A pair of these levers, side by side on a 15.94 mm axle, passes the closing spring's energy to a breaker's toggle. 2,000 a year.

Positions from the axle, spring released:

- thrust pin, 10 mm: 16.2 forward, 70.2 down
- cam roller on an M8 screw: 49.5 rearward, 7.0 down
- stop tube, 26.9 mm across: 31.5 forward, 49 down
- toggle's knee rollers, 19 mm across: 56 rearward, 55.3 up
- camshaft collar, 26 mm across, to be cleared: 40 rearward, 33 down
- spring's seat, a disc 48 mm across that moves with the thrust pin, to be cleared: front face 4.2 forward, centre 71 down and 17 to the side of the lever's inner face
- release shaft, 12 mm across, to be cleared by the lifted lever: 15 forward, 34 up

The cam lifts the lever 26°. Charged, the spring puts 950 N on each thrust pin hole, so each cam roller carries about 950 × 70 / 45 = 1.5 kN. On release the lever drives the knee rearward, then lands on the tube. It must end just short of the set knee, so that the toggle rests on its own stop. The landing is estimated at 7 kN a lever. The two levers must move as one. Greased, indoors.

Four jobs in one plane suggest a plate. Each lever is 6.35 mm 42CrMo4, cut, milled and hardened, since rollers and a stop strike its edges.

The tail reaches down to the thrust pin. Where it lands, its edge is hollowed to the tube's own radius of 13.47 mm. The 7 kN then spreads over some 7 mm of arc, about 150 MPa, and not along a line. This hollow and the one opposite leave a neck 13.5 mm wide. With the spring charged it bends with 950 N × 19 mm, about 95 MPa.

The middle arm carries the cam roller and passes about 4 mm above the camshaft's collar at rest. The upper arm ends in a straight face that drives the knee. With the lever on its stop, this face stands 0.9 mm off the knee rollers, which leaves the toggle free to settle.

An 8 mm pin, pressed into both levers halfway along the tail, makes the pair swing as one.

The model, in OpenSCAD:

```openscad
// Drive lever. Its tail bears on the spring and lands on a stop, its middle arm rides on the cam, and its face throws the toggle's knee.

$fn = 96;

function polar(radius, angle) = radius * [cos(angle), sin(angle)];

function heading(way) = atan2(way[1], way[0]);

// The pin that joins two links; hand 1: to the left of the way from a to b.
function meeting(a, from_a, b, from_b, hand) =
    let (apart = norm(b - a))
    a + polar(from_a, heading(b - a) + hand * acos((from_a^2 + apart^2 - from_b^2) / (2 * from_a * apart)));

LEVER_T = 6.35;
RUN = 0.06;
SNUG = 0.03;
PRESS = 0.03;
ZERO = [0, 0];
SHAFT = [-52, 215];
PIN_D = 10;
AXLE = [-90, 119];
AXLE_D = 16;
TIE_D = 8;
STOP_D = 27;
STOP_R = (STOP_D - RUN) / 2;
LEVER_TURN = 26;
ROLLER_D = 19;
CAM_ROLLER = AXLE + polar(50, -8);
THRUST_PIN = AXLE + polar(72, 270 - LEVER_TURN / 2);
LEVER_TIE = AXLE + polar(36, 270 - LEVER_TURN / 2);
ROLLER_SCREW = [8, 10.5, 14.287];
TOGGLE_FOOT = AXLE + polar(50, 28);
TOGGLE_HEAD = SHAFT + polar(30, 15);
LOWER_LINK = 34;
UPPER_LINK = 49.65;
LEVER_FACE = 55;
KNEE = meeting(TOGGLE_FOOT, LOWER_LINK, TOGGLE_HEAD, UPPER_LINK, -1);
LEVER_STOP = [-121.5, 70];
KNEE_CLEAR = 0.9;

// An angle brought into 0 to 360.
function wrap(angle) = (angle % 360 + 360) % 360;

// The outline that runs anticlockwise round these [centre, radius]; a negative radius is a hollow, 0 a corner.
function belt(wheels) =
    let (
        n = len(wheels),
        outs = [
            for (i = [0:n - 1])
                let (a = wheels[i], b = wheels[(i + 1) % n], way = b[0] - a[0])
                heading(way) - acos((a[1] - b[1]) / norm(way))
        ]
    )
    [
        for (i = [0:n - 1])
            let (
                r = wheels[i][1],
                start = outs[(i + n - 1) % n],
                turn = r < 0 ? -wrap(start - outs[i]) : wrap(outs[i] - start),
                steps = max(1, ceil(abs(turn) / 360 * $fn))
            )
            for (k = [0:steps])
                wheels[i][0] + polar(r, start + turn * k / steps)
    ];

// Plate of that outline, from x = 0; holes are [diameter, centre].
module flat_piece(shape, thick, holes) {
    rotate([90, 0, 90])
        linear_extrude(thick)
            difference() {
                polygon(shape);
                for (hole = holes)
                    translate(hole[1])
                        circle(d = hole[0]);
            }
}

roller = CAM_ROLLER - AXLE;
thrust = THRUST_PIN - AXLE;

function on_face(along, r) = [
    KNEE - AXLE + polar(along, LEVER_FACE) + polar(ROLLER_D / 2 + KNEE_CLEAR + r, LEVER_FACE + 90),
    r
];

shape = belt([
    [thrust, 9.5],
    [thrust + [23.5, 17], -12],
    [[24, -29], -12],
    [roller, 8],
    on_face(-42, -10),
    on_face(3, 6),
    [[-13.5, 18], -6],
    [[-13, 2], 9.5],
    [LEVER_STOP - AXLE, -STOP_R]
]);

flat_piece(shape, LEVER_T, [
    [AXLE_D, ZERO],
    [PIN_D, thrust],
    [TIE_D - PRESS, LEVER_TIE - AXLE],
    [ROLLER_SCREW[0] + SNUG, roller]
]);
```
